This is the spine of a folding antenna, and the slideway for the runner that opens its legs.

Measure from the lower end. The foot's 18 mm socket covers 0 to 18 mm; the crown's 18 mm socket covers 225 mm up to its floor at 240 mm. M3 set screws in the crown press at 235 mm, one on the latch side and one 120° from it. The runner has an 18 mm bore. A 2.5 mm dog point in line with the latch tooth, reaching in to radius 8.1 mm, must keep it from turning; another in the same line, at 9 mm, keeps the foot from turning. Glue holds the column in both sockets.

The runner's latch tooth is 2.4 mm wide and 2 mm thick. Its tip is at radius 6.95 mm released and 8.35 mm pressed. It must catch at 209.9 mm, where the stop varies by about 2 mm either way, and at 59 mm, within 0.5 mm. A feed line inside needs 12.5 mm clear. Bending: 10 N m. Outdoors, 200 a year.

Feed line inside, slide outside: that means a tube. I start from 19 × 2.5 mm 6061 tube and turn it to 17.9 mm, which gives 0.1 mm of play in the runner. The 14 mm bore clears the line. Clear anodising protects the slide.

A keyway 2.6 mm wide and 1 mm deep guides both dog points and the pressed tooth. At each latch position a notch goes through its floor, so the released tooth drops 1 mm below it. The upper notch is 6.4 mm long, 2.2 mm over and under the tooth, because the stop varies there. The lower one needs only 3.2 mm. The keyway flares at 20° into both, to lead the tooth back in.

The upper notch is the weakest place. About 260 mm³ of section modulus is left, so 10 N m gives 38 MPa. A 0.5 mm flat under the latch-side set screw fixes the column's angle in the crown.

The model, in OpenSCAD:

```openscad
// Column.

$fn = 96;

hub_d = 50;
cone_angle = 33;  // of a leg from the axis
leg_len = 881;  // hinge pin to the end of the tip
pivot_r = 16;
edge = 0.3;  // broken edges
lead_in = 0.5;
fit = 0.1;  // play of pilots and slides, on the diameter
tube_d = 8;
cap_d = 10;
column_seat_z = 15;
set_screw_z = 10;
column_hole = 18;
column_d = column_hole - fit;
column_bore = 14;
column_len = 240;
keyway_w = 2.6;
keyway_depth = 1;
notch_w = 4.8;  // through the keyway's floor, for the latch's tooth
notch_corner = 1.2;
notch_plays = [2.2, 0.6];  // over and under the tooth, open and folded: it drops in wherever the runner stops
flare_w = 4.4;  // the keyway widens into each notch, and leads the pressed tooth back in
flare_angle = 20;
clock_flat_len = 5;
clock_flat_depth = 0.5;
collar_h = 30;
spreader_h = 10;
spreader_round = 3;
spreader_rim_z = 4;
latch_t = 2;
mast_depth = 35;
bay_h = 30;
foot_floor = 2.5;
foot_socket = 18;
floor_top = mast_depth + bay_h + foot_floor;
foot_h = floor_top + foot_socket;

rim_out = hub_d / 2 - spreader_round - pivot_r;
rim_off = spreader_round + tube_d / 2;
rim_open = -(rim_off + rim_out * cos(cone_angle)) / sin(cone_angle);
pivot_z = leg_len * cos(cone_angle) + (cap_d / 2 - lead_in) * sin(cone_angle);
spreader_z = pivot_z + rim_open - spreader_rim_z;
latch_z = spreader_z + spreader_h;
collar_z = spreader_z - collar_h;
column_z = pivot_z + column_seat_z - column_len;
foot_z = column_z + foot_socket - foot_h;
runner_travel = collar_z - foot_z - foot_h;
notch_zs = [for (drop = [0, runner_travel]) latch_z + latch_t / 2 - column_z - drop];  // on the column: open and folded
notch_hs = [for (play = notch_plays) latch_t + 2 * play];
flare_len = (flare_w - keyway_w) / 2 / tan(flare_angle);
senses = [-1, 1];
flares = [for (i = [0, 1]) [notch_zs[i] + senses[i] * (notch_hs[i] / 2 - notch_corner), senses[i]]];  // wide end, and the way it narrows
clock_flat_z = column_len - column_seat_z + set_screw_z;

eps = 0.01;


// The tube, with its ends chamfered inside and out.
module tube() {
    r = column_d / 2;
    bore_r = column_bore / 2;
    rotate_extrude()
        polygon([
            [bore_r + edge, 0],
            [r - lead_in, 0],
            [r, lead_in],
            [r, column_len - lead_in],
            [r - lead_in, column_len],
            [bore_r + edge, column_len],
            [bore_r, column_len - edge],
            [bore_r, edge]
        ]);
}

// Cuts a profile, drawn in y and z, into the column's -x side.
module side_cut(depth) {
    translate([-column_d / 2 - eps, 0, 0])
        rotate([90, 0, 90])
            linear_extrude(depth + eps)
                children();
}

module keyway_profile() {
    hull()
        for (z = [0, notch_zs[0] - lead_in])
            translate([0, z])
                circle(d = keyway_w);
    for (flare = flares)
        translate([0, flare[0]])
            polygon([
                [-flare_w / 2, 0],
                [flare_w / 2, 0],
                [keyway_w / 2, flare[1] * flare_len],
                [-keyway_w / 2, flare[1] * flare_len]
            ]);
}

module notch_profile() {
    for (i = [0, 1])
        translate([0, notch_zs[i]])
            offset(r = notch_corner)
                square([notch_w - 2 * notch_corner, notch_hs[i] - 2 * notch_corner], center = true);
}

module column() {
    difference() {
        tube();
        side_cut(keyway_depth) keyway_profile();
        side_cut(column_d / 2) notch_profile();
        translate([-column_d / 2, 0, clock_flat_z])
            cube([2 * clock_flat_depth, column_d, clock_flat_len], center = true);
    }
}

column();
```
